One corner of a pleated filter pack needs holding down in its plastic frame. The pack is glued in all round; this small piece is there in case the glue lets go at that corner. People lift the frame by a tab in the middle of its front wall, 66 mm away.

Take the frame's peg as datum, with heights from the frame's top edge, x toward the pack's middle and y forward. The peg is 2.3 mm thick and 3 high. It stands on the frame's front wall, which runs from y −1.35 to 1.4. The pack's top lies at −5, and its stiff rim from y −3.5 to −1.5; the pleats behind the rim mustn't be touched. The bin's lid closes 6.2 above the edge; its skirt hangs down to 3.8 above the edge, outside x −3.7 and ahead of y 3.2.

A blocked filter lifts this corner with up to 10 N. The air here has passed the filter, and the frame is ABS. One goes in each robot, so 60,000 a year.

The pack's rim is only 2 mm wide and lies 5 mm below the frame's edge. The clip therefore reaches down with a rib 1.5 mm thick and 7.8 long, which lands on the rim and stays off the pleats.

A block of 6.4 × 9.7 mm sits over the peg, and a 2 mm foot carries the rib. The block is 5.5 mm high, so it clears the lid by 0.7; its sides clear the lid's skirt by 0.5.

It is moulded in ABS like the frame, so one adhesive suits both. The hole is 2.5 mm wide, which leaves 0.1 mm a side for glue. The 10 N acts 6.6 mm beside the peg, and the block tips about its edge 3.2 mm on the other side. The peg is pulled with 10 × 9.8 / 3.2 = 31 N, or 1.4 MPa over 22 mm² of glue.

The block is hollowed from below to keep sink marks off its top.

CAD program (CadQuery, mm):

```python
"""Filter clip, drawn in the robot's coordinates: the peg's axis stands at x -66, y -14, and the frame's top edge lies at z 66."""

import cadquery as cq

THIN = 2
CASE_WALL = 1.5
DRAFT, UNDRAFTED = 0.6, 3  # degrees; walls up to this depth stand straight
SEAT = 3
BOND = 0.1
FILTER_TOP = 66
PACK_TOP = 61
FILTER_FRONT = (-15.8, -12.6)
FILTER_CLIP, FILTER_CLIP_TOP, CLIP_FOOT, CLIP_PEG, CLIP_PEG_R = (-69.2, -62.8, -21, -11.3), 71.5, (-66, -54.5, -21.5, -15.5), (-66, -14), 1.15


def drafted(start, end, x0, x1, y0, y1, r=0):
    depth = abs(end - start)
    outline = cq.Sketch().rect(x1 - x0, y1 - y0)
    if r:
        outline = outline.vertices().fillet(r).reset()
    return (
        cq.Workplane("XY" if end > start else "back", origin=((x0 + x1) / 2, (y0 + y1) / 2, start))
        .placeSketch(outline)
        .extrude(depth, taper=DRAFT if depth > UNDRAFTED + 0.01 else 0)
    )


def make_filter_clip():
    """Glued on the frame's peg; the rib under its foot holds the pack's corner down."""
    x0, x1, y0, _ = FILTER_CLIP
    wall = FILTER_FRONT[0] + 0.25
    clip = drafted(FILTER_TOP, FILTER_CLIP_TOP, *FILTER_CLIP, r=1).faces(">Z").edges().fillet(0.6)
    foot = drafted(FILTER_TOP, FILTER_TOP + THIN, *CLIP_FOOT, r=0.8)
    rib = drafted(FILTER_TOP, PACK_TOP, x1 - 0.5, CLIP_FOOT[1] - 1, wall - CASE_WALL, wall)
    pocket = drafted(FILTER_TOP, FILTER_CLIP_TOP - CASE_WALL, x0 + 1.4, x1 - 1.4, y0 + 1.4, wall - 1.8)
    peg_hole = cq.Workplane("XY", origin=(*CLIP_PEG, FILTER_TOP)).circle(CLIP_PEG_R + BOND).extrude(SEAT + 0.5)
    return clip.union(foot).union(rib).cut(pocket).cut(peg_hole)


result = make_filter_clip()
```
